Stones are kept in by curtains of hanging chain at the front and rear of the mower. On a side slope the chains slide together along their rod and open a gap. We need a loose spacer to sit between each pair.

The rod is 10 in diameter. Twenty-five chains hang from it at a pitch of 28. Their links are of 6 mm wire with an opening 12 wide, and the top link lies square to the rod. Each of the two rods takes 24 spacers, which makes 19,200 a year.

The spacer must turn freely and must not slip into a link. It sees wet grass and flying grit, and no load beyond the chains' own push.

The gap between neighbouring links is 28 - 6 = 22. A spacer 21 long keeps the pitch and leaves 1 of play, so the chains still swing and a slightly long saw cut does not jam the row.

It is a piece of 14 x 1.5 tube in S235. The outside matters: at 14 it is wider than the link's 12 opening, so it cannot slide into the link and let two chains close up. The 11 bore leaves 1 over the rod, which lets it turn with some dirt inside.

At this number the piece must need one operation only, so it is sawn to length and zinc plated in bulk. Paint would soon chip where the chains knock against it.

The model, in build123d:

```python
"""Chain spacer."""

from functools import cache
from build123d import *

ORIGIN = (0, 0)
SKIN = 1.5
CHAIN_SPACER_D, CHAIN_SPACER_L = 14, 21  # they keep the chains spread on a side slope


class Holes(BaseSketchObject):
    """Round holes of one diameter."""

    def __init__(self, d, centres, mode=Mode.SUBTRACT):
        super().__init__(Compound([Face(Wire.make_circle(d / 2)).moved(Location((*c[:2], 0))) for c in centres]), mode=mode)


def sawn_tube(outer, wall, length):
    with BuildPart() as p:
        with BuildSketch():
            Circle(outer / 2)
            Holes(outer - 2 * wall, [ORIGIN])
        extrude(amount=length)
    return p.part


@cache
def make_chain_spacer():
    return sawn_tube(CHAIN_SPACER_D, SKIN, CHAIN_SPACER_L)


result = make_chain_spacer()
```
